Two camera pods sit left and right of a robot's head and tilt as one, 3.3 kg with this shaft and its drive hub. This shaft joins them and carries their cables.

Positions are along the axis from the head's middle, right is plus.

- Ball bearings, 20 × 42 × 12: inner ends at -43 and +45. A spring pushes the left one toward the right.
- Drive hub, bore 20, from +14 to +45, held between shaft and right bearing; key centred at +33.
- Pod flanges, bore 20, from 66.5 to 82.5 on both sides, each seating on the shaft's end; keys at ±74. An M4 set screw at ±70.25, a quarter turn anticlockwise from the key as seen from that end, must lock each.
- Keys: DIN 6885-3, 6 × 4 × 14, all in line.
- Rubber lip seals run at 58 to 65 on both sides.
- One 3 mm cable to each pod enters between the left bearing and the hub; plugs are 7 × 2.8 mm.
- Torque up to 5 N m; a hand pulls a pod with 60 N, 113 mm out.
- Wiped with spray; 100 a year.

Seals, bearings and spray rule out paint and make plating a nuisance, so I turn the shaft from stainless steel 303, which also cuts well. It is 165 mm long, and its ends are the pods' seats.

Both ends are 20 mm. Between -43 and +14 the body is 25 mm, which gives the left bearing and the drive hub a shoulder each. The spring's push thus runs through the shaft and hub to the right bearing.

A 10 mm bore passes the plugs. Strength allows it: 60 N on a pod bends the shaft with about 6 MPa at the hub's keyway, and 5 N m twists it with about 6 where the cable slot opens it. The cables enter through a slot of 34 × 10 mm in the thick part.

The three keyways are only 2.5 mm deep, for the low keys, so 2.5 mm of wall stays over the bore. They lie on the same side as the slot and are milled with it in one set-up. Dimples 2 mm deep catch the set screws, so a flange cannot creep off.

The part in FreeCAD (millimetres):

```python
"""Tilt shaft."""

import FreeCAD as App
import Part
from FreeCAD import Vector

HOUSING_W = 124
HOUSING_WALLS = (6, 8, 4)
POD_X = 113
POD = (78, 110)
FLANGE_T = 7.5
FLANGE_L = 16
SHAFT_DIMPLE = (4.1, 2)
SHAFT_D, SHAFT_BODY, SHAFT_BORE, SHAFT_WINDOW = 20, 25, 10, (-22, 34, 10)
KEY = (14, 6)
KEY_SEAT = 2.5
TILT_SPRING = (35, 41.6, 0.5, 2)  # wave spring: bore, outside, sheet, working height
HOUSING_SIDE = HOUSING_W / 2 - HOUSING_WALLS[0]
SHAFT_END = POD_X - POD[0] / 2 - FLANGE_T + FLANGE_L
WORM_Z = 22
WHEEL_Z = (11, 42)
SIDES = (1, -1)
EDGE = 0.5  # chamfer of the turned corners
CLEAR = 1  # how far the cutters stand out of the skin


def turned(outline):
    """The solid of a closed (radius, z) outline, revolved about z."""
    points = [Vector(r, 0, z) for r, z in outline]
    face = Part.Face(Part.makePolygon(points + points[:1]))
    return face.revolve(Vector(0, 0, 0), Vector(0, 0, 1), 360)


def slot(x, z, length, width, depth):
    """A slot cutter with its length along z, from its floor at x out along +x."""
    r = width / 2
    h = length / 2 - r
    a, b = Vector(x, -r, z - h), Vector(x, -r, z + h)
    c, d = Vector(x, r, z + h), Vector(x, r, z - h)
    wire = Part.Wire([
        Part.LineSegment(a, b).toShape(),
        Part.Arc(b, Vector(x, 0, z + h + r), c).toShape(),
        Part.LineSegment(c, d).toShape(),
        Part.Arc(d, Vector(x, 0, z - h - r), a).toShape(),
    ])
    return Part.Face(wire).extrude(Vector(depth, 0, 0))


WHEEL_KEY_Z = WORM_Z + 1


def key_seat(z):
    """A closed keyway in a 20 mm shaft."""
    return slot(SHAFT_D / 2 - KEY_SEAT, z, KEY[0] + 0.2, KEY[1], KEY_SEAT + CLEAR)


TILT_SEAT = HOUSING_SIDE - WHEEL_Z[0]
BODY_LOW = TILT_SPRING[3] - TILT_SEAT
BODY_HIGH = HOUSING_SIDE - WHEEL_Z[1]
SHAFT_OUT = [
    (SHAFT_D / 2 - EDGE, -SHAFT_END),
    (SHAFT_D / 2, -SHAFT_END + EDGE),
    (SHAFT_D / 2, BODY_LOW),
    (SHAFT_BODY / 2 - EDGE, BODY_LOW),
    (SHAFT_BODY / 2, BODY_LOW + EDGE),
    (SHAFT_BODY / 2, BODY_HIGH - EDGE),
    (SHAFT_BODY / 2 - EDGE, BODY_HIGH),
    (SHAFT_D / 2, BODY_HIGH),
    (SHAFT_D / 2, SHAFT_END - EDGE),
    (SHAFT_D / 2 - EDGE, SHAFT_END),
]
SHAFT_IN = [
    (SHAFT_BORE / 2 + EDGE, -SHAFT_END),
    (SHAFT_BORE / 2, -SHAFT_END + EDGE),
    (SHAFT_BORE / 2, SHAFT_END - EDGE),
    (SHAFT_BORE / 2 + EDGE, SHAFT_END),
]
SHAFT_KEYS = [HOUSING_SIDE - WHEEL_KEY_Z, SHAFT_END - FLANGE_L / 2 - 0.5, FLANGE_L / 2 + 0.5 - SHAFT_END]


def make_tilt_shaft():
    shaft = turned(SHAFT_OUT + SHAFT_IN[::-1])
    for z in SHAFT_KEYS:
        shaft = shaft.cut(key_seat(z))
    d, depth = SHAFT_DIMPLE
    for s in SIDES:
        floor = Vector(0, s * (SHAFT_D / 2 - depth), s * (SHAFT_END - FLANGE_L + FLANGE_T / 2))
        shaft = shaft.cut(Part.makeCylinder(d / 2, depth + CLEAR, floor, Vector(0, s, 0)))
    z, length, width = SHAFT_WINDOW
    shaft = shaft.cut(slot(0, z, length, width, SHAFT_BODY / 2 + CLEAR))
    return shaft.removeSplitter()


result = make_tilt_shaft()
Part.show(result)
```
